Each return spring of a valve actuator is kept compressed by a central tie, so that it can be handled safely, and this part forms the end that rests in the piston. Taking the floor of the piston's 14.4 mm round pocket as datum, it carries a coil of 14 mm outside and 10.6 mm inside diameter with up to 136 N, and holds the tie's 3.5 mm shoulder at a height of 4 mm; the tie's 2.3 mm tail passes through and ends behind in a head 3.6 mm wide and 0.7 mm high, which must stay clear of the floor and pulls with 67 N before assembly. A guide inside the coil comes down to 6 mm above the floor at full stroke; 240,000 are needed a year.

The tie's head is formed against this part, so the part must be hard enough to back it, and at 240,000 a year it must come off a press. I blank it from 0.6 mm DC01 strip, draw it in two stages, pierce it, and plate it with zinc.

The shape is a top hat. The 13.6 mm flange lies on the pocket floor and takes the spring force straight through, so the sheet is hardly bent. The 8.8 mm crown rises 4 mm inside the coil, with 0.9 mm to spare on each side. It brings the tie's shoulder to its height and leaves 2 mm to the guide at full stroke.

Under the crown there are 3.4 mm of depth. The 0.7 mm head therefore hangs 2.7 mm clear of the piston. The hole is 2.4 mm, close round the tail, so that the 3.5 mm shoulder has metal to sit on. Bends have a 1.2 mm inside radius for drawing.

The model, in FreeCAD:

```python
"""Spring seat."""

import math

import FreeCAD as App
import Part
from FreeCAD import Vector

seat_t, seat_l, seat_d, seat_flange_d, seat_bend_r = 0.6, 4, 8.8, 13.6, 1.2       # the seat is drawn from steel, to back the rivet
seat_hole_d = 2.4


def profile(points):
    """A closed outline on the XZ plane; a third number rounds that corner."""
    corners = [Vector(p[0], 0, p[1]) for p in points]
    pieces = []
    for i, p in enumerate(points):
        corner = corners[i]
        if len(p) == 3:
            radius = p[2]
            back = (corners[i - 1] - corner).normalize()
            ahead = (corners[(i + 1) % len(corners)] - corner).normalize()
            half = back.getAngle(ahead) / 2
            reach = radius / math.tan(half)
            middle = (back + ahead).normalize() * (radius / math.sin(half) - radius)
            pieces.append([corner + back * reach, corner + middle, corner + ahead * reach])
        else:
            pieces.append([corner])

    edges = []
    for i, piece in enumerate(pieces):
        edges.append(Part.LineSegment(pieces[i - 1][-1], piece[0]).toShape())
        if len(piece) == 3:
            edges.append(Part.Arc(*piece).toShape())
    return Part.Face(Part.Wire(edges))


def seat_faces(hole_r, rim_r):
    """The seat's two faces, from its hole to its rim: that which the punch forms, and that which the spring bears on."""
    wall, small, large = seat_d / 2, seat_bend_r, seat_bend_r + seat_t
    return ([(hole_r, seat_l - seat_t), (wall - seat_t, seat_l - seat_t, small), (wall - seat_t, 0, large), (rim_r, 0)],
            [(hole_r, seat_l), (wall, seat_l, large), (wall, seat_t, small), (rim_r, seat_t)])


inside, outside = seat_faces(seat_hole_d / 2, seat_flange_d / 2)
seat = profile(inside + outside[::-1]).revolve(Vector(0, 0, 0), Vector(0, 0, 1), 360)

result = seat
Part.show(result)
```
